This lid closes a connector box that hangs on the flank of a router, its mouth facing sideways into wood dust. The mouth is 300 mm long and 90 mm high. A 3 mm foam gasket on the rim is to be pressed to 2 mm. Measured from the mouth's middle, x to the right and y up as one faces it, 3.5 mm tapping screws go in at x = -141, -85 and 141 mm, each at y = 25 and -25. Two 4 mm light pipes show signal lamps at x = -16.75 and -2.75, y = 24. Left of x = -76, behind a partition, the box holds 220 V mains; the box is steel and welded to the earthed frame. A frame member lies along the top of the box, its outer face 14 mm behind the rim. The lid comes off for service, and 12 are made a year.

Dust settles from above, so the lid's long edges are folded back over the box. It is 1.5 mm DC01 sheet, laser-cut, folded and painted. The short ends stay flat, which keeps it to two bends.

The folds are 15 mm deep under the sheet. With the gasket at 2 mm they reach 13 mm behind the rim, and the upper one stops 1 mm short of the frame member. They also stiffen the sheet. Between the screws at -85 and 141 there are 226 mm without a fixing, where a flat sheet would bow and let the foam relax.

Over the folds the lid is 100 mm high, which leaves 3.5 mm beside the box above and below, so paint and welds do not bind. The six screw holes are 4 mm, and the light pipes pass 4.4 mm holes.

Foam parts the lid from the box. With paint under all the screw heads it would have no sure path to earth, and a loose mains core could make it live. So a spot 8 mm across is masked from paint round each of the two holes at x = -141, on the outer face. The heads there bear on bare steel, and the screws cut their thread in the earthed box. Both must go back in after service, as the other four bear on paint.

CAD program (CadQuery, mm):

```python
"""Box lid, outside up; the origin is the middle of the sheet's inner face, 2 mm in front of the mouth's middle."""

import cadquery as cq

SIDES = (1, -1)
BOX_L = 300
BOX_H = 90
BOX_T = 1.5
PARTITION_X = -76
LID_SCREW_IN = 9
LID_SCREW_Y = 25
WALLS = [(BOX_L / 2, -1), (PARTITION_X, -1), (-BOX_L / 2, 1)]  # where each stands, and the way its flange points
LID_W = BOX_H + 4
LID_LAP = 15
BOARD_AT = (-25, 12)
BOARD_PLUGS = [(14 * k - 21, -10) for k in range(4)]
PLUG_PITCH = 2.5
BOARD_LAMPS = [(x + PLUG_PITCH / 2, 12) for x, _ in BOARD_PLUGS[2:]]
PIPE_D = 4

LID_SCREWS = [(x + way * LID_SCREW_IN, s * LID_SCREW_Y) for x, way in WALLS for s in SIDES]


def folded_sheet(half, tip, t, r):
    """The sheet with a flange along its upper and lower edge, bent with inner radius r."""
    return (
        cq.Workplane("YZ")
        .moveTo(-half - r - t, tip)
        .lineTo(-half - r - t, -r)
        .tangentArcPoint((r + t, r + t))
        .lineTo(half, t)
        .tangentArcPoint((r + t, -r - t))
        .lineTo(half + r + t, tip)
        .lineTo(half + r, tip)
        .lineTo(half + r, -r)
        .tangentArcPoint((-r, r))
        .lineTo(-half, 0)
        .tangentArcPoint((-r, -r))
        .lineTo(-half - r, tip)
        .close()
        .extrude(BOX_L / 2, both=True)
    )


# the two at x = -141 earth the lid: mask 8 mm round them from paint, outside
screw_holes = cq.Workplane("XY").pushPoints(LID_SCREWS).circle(4 / 2).extrude(BOX_T)

# light pipes of the limit and home lamps
pipe_holes = (
    cq.Workplane("XY", origin=(*BOARD_AT, 0))
    .pushPoints(BOARD_LAMPS)
    .circle((PIPE_D + 0.4) / 2)
    .extrude(BOX_T)
)

result = folded_sheet(LID_W / 2, -LID_LAP, BOX_T, BOX_T).cut(screw_holes).cut(pipe_holes)
```
